On a robot arm's shoulder, a toothed belt runs between two pulleys. A low frame already surrounds them, and its open top needs closing so that no finger or leaf gets in.

- Datum: the joint's axis, on the frame's top face. The motor's axis is 90 mm away.
- The frame's outline has a radius of 39.5 mm about both axes, joined by straight sides.
- The shaft ends stand up to 5 mm above the frame.
- On the line between the axes, 35 and 55 mm from the joint's, two 3.4 mm holes in the frame lead to M3 threads in the arm, 16 mm down.
- Room above the frame: 35 mm.
- It swings with the arm, gets knocked by stems and is taken off to change the belt.
- 20 a year.

Twenty a year won't pay for a mould, and a folded metal lid would have sharp corners among the stems. Printed in PA12 powder, the cover can be a smooth closed shell that stands knocks.

It follows the frame's outline at a radius of 40 mm, half a millimetre larger, so it hides the frame's edge. That makes it 80 × 170 mm. It is 26 mm high with 2 mm walls, and its roof clears the shafts by 19 mm. The upper edge is rounded to 4 mm outside and 2 mm inside, which keeps the wall even and lets stems slide off.

Screws through the roof would have to be long and would bend it. Two tubes lead them down instead, 9.5 mm outside and 6.5 mm inside. Each ends in a 4 mm floor, so the screw presses the cover straight onto the frame.

The model, in build123d:

```python
"""Shoulder belt cover."""

from functools import cache
from math import acos, sin, tan
from types import SimpleNamespace as Sizes
from build123d import *

CLEAR = {2: 2.4, 2.5: 2.9, 3: 3.4, 4: 4.5, 5: 5.5, 6: 6.6, 8: 9, 10: 11, 12: 12.5}
CAP_HEAD = {2: 3.8, 2.5: 4.5, 3: 5.5, 4: 7, 5: 8.5, 6: 10, 8: 13}  # ISO 4762
SERVO_60 = Sizes(frame=60, pilot=50, circle=70, screw=5, shaft=14, shoulder=17, shaft_l=27, flat=6, end_screw=5)
BIG = Sizes(half=28, plate=6, width=80, bearing="6806", boss_z=-17.5, spigot=14, hub_circle=22, hub_screw=5, hub_l=25, dowel_circle=23, dowel=(4, 12),
            input="688", tail="685", input_circle=23, input_l=12, set_screw=4,
            servo=SERVO_60, centres=90, teeth=30, belt=9, pulley_hub=24, cover=(90, 88), cover_screw=3, cover_screws=38, belt_cover=(22, 25))
COVER_FLOOR = 4
COVER_WALL = 2
GUARD_R = 40
GUARD_H = 26
ON, UNDER = (Align.CENTER, Align.CENTER, Align.MIN), (Align.CENTER, Align.CENTER, Align.MAX)


def outline(points, plane=Plane.XY):
    """A closed sketch through (x, y) corners. A third number rounds the corner, or chamfers it if negative."""
    path = []
    for k, p in enumerate(points):
        here, before, after = Vector(*p[:2]), Vector(*points[k - 1][:2]), Vector(*points[(k + 1) % len(points)][:2])
        a, b = (before - here).normalized(), (after - here).normalized()
        half, size = acos(a.dot(b)) / 2, p[2] if len(p) > 2 else 0
        back = size / tan(half) if size > 0 else -size
        crown = here + (a + b).normalized() * (size / sin(half) - size) if size > 0 else None
        path.append((here + a * back, crown, here + b * back))
    with BuildSketch(plane) as sketch:
        with BuildLine():
            for k, (start, crown, end) in enumerate(path):
                if crown is not None:
                    ThreePointArc(start, crown, end)
                elif (end - start).length > 1e-6:
                    Line(start, end)
                if (path[(k + 1) % len(path)][0] - end).length > 1e-6:
                    Line(end, path[(k + 1) % len(path)][0])
        make_face()
    return sketch.sketch


def slab(points, t, plane=Plane.XY, mode=Mode.ADD):
    extrude(outline(points, plane), t, dir=plane.z_dir, mode=mode)


def rounded(points, r):
    return [(*p, r) for p in points]


def top(z):
    return Plane.XY.offset(z)


def drill(plane, points, d, depth):
    with Locations(*[plane.location * Pos(*p) for p in points]):
        Cylinder(d / 2, depth, align=UNDER, mode=Mode.SUBTRACT)


def boss(plane, points, d, height):
    with Locations(*[plane.location * Pos(*p) for p in points]):
        Cylinder(d / 2, height, align=ON)


def stadium(r, length):
    """Round about the origin and about a point that length down Y."""
    return rounded([(r, r), (-r, r), (-r, -length - r), (r, -length - r)], r)


def belt_cover_screws(fork):
    return [(0, -fork.centres / 2 + way * fork.centres / 9) for way in (-1, 1)]


def screw_wells(points, m, height):
    boss(top(0), points, CAP_HEAD[m] + 4, height)
    drill(top(height), points, CAP_HEAD[m] + 1, height - COVER_FLOOR)
    drill(top(COVER_FLOOR), points, CLEAR[m], COVER_FLOOR)


def belt_cover(fork, r, height):
    """Its roof stands 2 mm or more clear of the shafts' ends."""
    with BuildPart() as cover:
        slab(stadium(r, fork.centres), height)
        fillet(cover.edges().group_by(Axis.Z)[-1], 2 * COVER_WALL)
        slab(stadium(r - COVER_WALL, fork.centres), height - COVER_WALL, mode=Mode.SUBTRACT)
        fillet(cover.edges().filter_by_position(Axis.Z, height - COVER_WALL - 0.01, height - COVER_WALL + 0.01), COVER_WALL)
        screw_wells(belt_cover_screws(fork), 3, height)
    return cover.part


@cache
def make_shoulder_belt_cover():
    return belt_cover(BIG, GUARD_R, GUARD_H)


result = make_shoulder_belt_cover()
```
